Inside a robot vacuum, air goes from the dust container's filter to the fan, and from the fan to a grille. Please design the upper half of both ducts. x is forward and y left from the robot's middle, z up from the floor, in mm.

- It stands on a floor plate at z 49, which has holes to the fan and, at the container, a flange of its own from z 49 down to 44.5. Suction run: y -32 to 32 at x -66.5, forward round the fan's inlet to x 52. Exhaust run: x -65 to 25, y -75 to -50, then right between x -74 and -53.
- The container's air opening, y -29 to 29, z 51 to 58, has a bead whose tip is at x -69.8. A 3 mm foam ring between them needs 1 mm of squeeze.
- The exhaust ends at a foam pad 153.5 from the middle, 112.8 degrees right of forward.
- Above: a scanner at z 62 over the suction run from x -9 forward, elsewhere the shell at 74. At x -26, y -30 a post of the shell, 6 mm across, comes down to z 61.5. It backs the suction run's wall when the roller unit below strikes the floor plate there.

The suction run is 10 kPa below its surroundings. We mould without lifters, 60,000 a year.

Both runs are one ABS moulding with 2 mm walls, welded airtight to the floor plate, which is ABS too. Ridges 0.3 mm high under the walls start the weld.

The scanner and the shell's post limit the suction run, so its roof ends at z 61.3 and leaves 10.3 mm inside. It is wide instead, about 60 mm at the mouth. At 10 kPa a strip of roof that wide sees 0.01 x 60² / 8 = 4.5 N mm per mm, or 7 MPa at 2 mm. It bends inward, away from the scanner.

The exhaust has free height, so it rises to z 70 and has 19 mm inside for a narrower path.

At the container the mouth has a flange, 69 mm wide and 1.8 mm thick, with its face at x -67.9. That carries the foam ring's top and sides, the floor plate's flange carries its lower edge, and together they squeeze it by about 1 mm.

The core forms the inside from below and runs out through both mouths, where it shuts on leaning faces, so no slide is needed. At both mouths these lean 3 degrees, since at the walls' 0.6 the mould's halves would rub, wear and let flash through. The exhaust's end face therefore has its top 0.2 mm short of the foam and its foot 0.9 mm in it.

The model, in build123d:

```python
"""Air duct."""

import math
from build123d import *

DRAFT, SHUT = 0.6, 3  # on walls, and where the mould's halves shut on each other
ROOT = 1
GRILLE_ANGLE = 112.8
DIRECTOR = (0.3, 0.22, 30)  # the ridge of an ultrasonic weld, 60 degrees: its height, half its foot, and its flanks' lean
Z_DUCT = 47
INLET_DUCT = [(-66.5, -32), (42, -32, 10), (52, -18, 10), (52, -2, 10), (42, 12, 10), (-12, 19, 10), (-40, 32, 10), (-66.5, 32)]
EXHAUST_DUCT = [(-65, -50, 5), (-65, -79, 10), (-74, -96, 10), (-74, -150), (-53, -150), (-53, -92, 10), (-38, -75, 10), (25, -75, 5), (25, -50, 5)]
Z_INLET_TOP, Z_EXHAUST_TOP, DUCT_WALL = 61.3, 70, 2
FOAM_R = 153.5


def tan(degrees):
    return math.tan(math.radians(degrees))


CUT = Mode.SUBTRACT


def outline(points, inset=0.0):
    """A face through corners (x, y) or (x, y, radius), drawn in by inset."""
    corners = [Vector(p[0], p[1]) for p in points]
    hand = math.copysign(1, sum(a.cross(b).Z for a, b in zip(corners, corners[1:] + corners[:1])))
    ends = []
    for k, corner in enumerate(corners):
        come, go = (corner - corners[k - 1]).normalized(), (corners[(k + 1) % len(corners)] - corner).normalized()
        turn = math.atan2(come.cross(go).Z, come.dot(go)) * hand
        inward = Vector(-(come + go).Y, (come + go).X).normalized() * hand
        corner = corner + inward * (inset / math.cos(turn / 2))
        r = max(points[k][2] - math.copysign(1, turn) * inset, 0.2) if len(points[k]) > 2 and points[k][2] else 0
        back = r * abs(math.tan(turn / 2))
        ends.append((corner - come * back, corner + inward * math.copysign(r / math.cos(turn / 2) - r, turn), corner + go * back))
    edges = []
    for (start, middle, end), after in zip(ends, ends[1:] + ends[:1]):
        if (end - start).length > 1e-6:
            edges.append(Edge.make_three_point_arc(start, middle, end))
        edges.append(Edge.make_line(end, after[0]))
    return Face(Wire(edges))


def drafted(face_of, shape, z0, z1, draft, on, inset):
    """Extrusion from z0 to z1 that narrows toward z1."""
    ends = [on.offset(z) * face_of(shape, inset + d) for z, d in ((z0, 0), (z1, abs(z1 - z0) * tan(draft)))]
    if not draft:
        return Solid.extrude(ends[0], on.z_dir * (z1 - z0))
    return Solid.make_loft([f.outer_wire() for f in ends], ruled=True)


def prism(points, z0, z1, draft=DRAFT, on=Plane.XY, inset=0.0):
    return drafted(outline, points, z0, z1, draft, on, inset)


def slab(x0, x1, y0, y1, z0, z1, r=0, draft=DRAFT, on=Plane.XY, inset=0.0):
    return prism([(x0, y0, r), (x1, y0, r), (x1, y1, r), (x0, y1, r)], z0, z1, draft, on, inset)


def director(points, inset, z, way):
    """A weld's energy director along a line so far inside these corners. It is drawn as moulded, and melts into the other face"""
    high, half, lean = DIRECTOR
    return prism(points, z, z + high * way, lean, inset=inset - half) - prism(points, z + high * way, z, lean, inset=inset + 0.05)


def inside_corners(part):
    """The edges at which two faces meet in a sharp hollow corner."""
    first, corners = {}, ShapeList()
    for face in part.faces():
        for edge in face.edges():
            normal = face.normal_at(edge @ 0.5)
            if edge in first and normal.cross(first[edge]).dot(edge % 0.5) < -0.6:
                corners.append(edge)
            first[edge] = normal
    return corners


def level(edges, *heights):
    """Those that lie flat at one of these heights."""
    return ShapeList(e for e in edges if any(abs((e @ 0).Z - z) + abs((e @ 0.5).Z - z) < 0.01 for z in heights))


def domed(solid, r):
    """With the rim of its top face rounded."""
    return solid.fillet(r, solid.faces().sort_by(Axis.Z)[-1].edges())


MOUTH_X, MOUTH_HALF, MOUTH_Z = (-67.9, -66.1), 34.5, (44.5, 63.4)


def duct_mouth():
    half, top = 30.7, Z_INLET_TOP - DUCT_WALL
    narrow = half - (top - Z_DUCT) * tan(SHUT)
    return prism([(-half, Z_DUCT), (half, Z_DUCT), (narrow, top, ROOT), (-narrow, top, ROOT)], -75, -60, 0, Plane.YZ)


z0 = Z_DUCT + DUCT_WALL
with BuildPart() as duct:
    add(prism(INLET_DUCT, z0, Z_INLET_TOP))
    fillet(level(duct.edges(), Z_INLET_TOP).sort_by(Axis.X)[1:], ROOT + DUCT_WALL)
    add([domed(prism(EXHAUST_DUCT, z0, Z_EXHAUST_TOP), ROOT + DUCT_WALL), slab(-60, 20, -51, -31, z0, z0 + DUCT_WALL, draft=0)])
    fillet(level(inside_corners(duct.part), z0 + DUCT_WALL), ROOT)
    add(slab(*MOUTH_X, -MOUTH_HALF, MOUTH_HALF, z0, MOUTH_Z[1]))
    add([domed(prism(plan, z0 - 1, top - DUCT_WALL, inset=DUCT_WALL), ROOT) for plan, top in ((INLET_DUCT, Z_INLET_TOP), (EXHAUST_DUCT, Z_EXHAUST_TOP))], mode=CUT)
    add([director(plan, DUCT_WALL / 2, z0, -1) for plan in (INLET_DUCT, EXHAUST_DUCT)])
    add([duct_mouth(), Rot(0, 0, -GRILLE_ANGLE) * slab(FOAM_R - 0.7, 200, -60, 60, 80, z0 - 1, draft=SHUT)], mode=CUT)  # the exhaust's end leans too, and its foot enters the foam

result = duct.part
```
